A slide table's piston rods run in two open troughs, and the round openings at the end of the body let in dust and fingers. Design the plug for them.

From the body's end face, the opening is 28 mm in diameter for 20 mm, then 25 mm for another 12 mm, where the trough begins. A moving screw head comes to within 41 mm of the end face. A 28 x 1.2 retaining ring will hold the plug; its groove's inner flank lies 3.4 mm deep. There is no pressure behind it, only factory dust at 5 to 60 °C. A fitter removes it to reach the screw. Two per product, 1,200 a year.

With no pressure to hold, this is only a dust cup, so it is moulded in PBT-GF30 and comes out of the tool ready but for its sprue.

The wide part is 27.85 mm across and 16.5 mm long. It fills the room between the shoulder and the retaining ring with 0.1 mm to spare. A 24.6 mm nose runs on 11 mm into the narrower bore. It ends 31 mm from the end face, 1 mm short of the trough and 10 mm clear of the screw head.

The cup is closed by a 3 mm floor on the outside and open toward the trough. Its 21 mm hollow keeps the walls from 1.7 to about 3.5 mm thick. All walls have 0.6 degrees of draft, from a parting line at the shoulder. The gate is inside, in the middle of the floor, so the visible face stays clean.

The model, in build123d:

```python
"""Trough cap. A dust cup; z = 0 is its closed, outer face."""

import math
from build123d import *

DRAFT = 0.6
CAP_D = 27.85
CAP_L = 16.5
CAP_FILLET = 0.8
TROUGH_CAP_FLOOR, TROUGH_CAP_HOLLOW_D, TROUGH_CAP_NOSE_D, TROUGH_CAP_NOSE_L = 3, 21, 24.6, 11


def turned(outline):
    """A piece revolved about z from its half section of (radius, z)."""
    with BuildPart() as piece:
        with BuildSketch(Plane.XZ):
            Polygon(*outline, align=None)
        revolve(axis=Axis.Z)
    return piece.part


lean = math.tan(math.radians(DRAFT))
r, nose, hollow, end = CAP_D / 2, TROUGH_CAP_NOSE_D / 2, TROUGH_CAP_HOLLOW_D / 2, CAP_L + TROUGH_CAP_NOSE_L
blank = turned([(0, 0), (r - CAP_L * lean, 0), (r, CAP_L), (nose, CAP_L), (nose - TROUGH_CAP_NOSE_L * lean, end), (hollow, end),
                (hollow - (end - TROUGH_CAP_FLOOR) * lean, TROUGH_CAP_FLOOR), (0, TROUGH_CAP_FLOOR)])
with BuildPart() as cap:
    add(blank)
    fillet(cap.edges().filter_by(GeomType.CIRCLE).group_by(Axis.Z)[1], CAP_FILLET)

result = cap.part
```
